This is the top of a small control cabinet on a welding positioner. Six cables leave through it, to a pump motor and five valve coils.

Datum: the middle of the cabinet's back, outside.
- The shell below is one bent sheet, 400 wide and 174 deep, with a 4 mm outside radius at both rear corners. The roof is welded onto its edge.
- At the front a flat door frame is welded against the roof's edge.
- Each cable has an M20 gland with a locknut, 26 across flats, tightened from inside through the door.

It carries only the cables. There is dust and spatter about, so no gaps. Thirty a year, powder-coated.

The roof carries next to nothing, so sheet thickness is a matter of welding and of gripping the glands. 2 mm DC01 does both.

The plate is 400 x 174 with no flanges. It lies on the shell's edge and its own edge is flush all round. The two rear corners have the shell's 4 mm radius, so the weld seam runs on without a step or a gap.

The six holes are 20.4, an easy fit for the M20 threads after coating. They stand in one row at a pitch of 45. A locknut is 30 across its corners, so 15 remains between neighbours for a spanner. The row lies 90 from the back, about mid-depth, where a hand coming through the door can reach the nuts.

Laser cutting makes outline and holes together. There is nothing to bend.

The part in CadQuery (millimetres):

```python
"""Cabinet roof, drawn upside down: z = 0 is its upper face, and Z points down into the cabinet.

Y runs from the back to the door, and X to the right as seen from the door.
"""

import cadquery as cq

CABINET_W = 400
CABINET_D = 174
SHEET_T = 2
SHEET_BEND = 2
FILTER_AT = (245, 90)
GLAND_D = 20
ROOF_GLANDS = (-105, -60, -15, 30, 75, 120)
thick = SHEET_T
glands = [(x, FILTER_AT[1]) for x in ROOF_GLANDS]

plate = (
    cq.Workplane("XY")
    .box(CABINET_W, CABINET_D, thick, centered=(True, False, False))
    .edges("|Z and <Y")
    .fillet(SHEET_BEND + SHEET_T)
    .cut(
        cq.Workplane("XY")
        .pushPoints(glands)
        .circle(GLAND_D / 2 + 0.2)
        .extrude(thick)
    )
)

result = plate
```
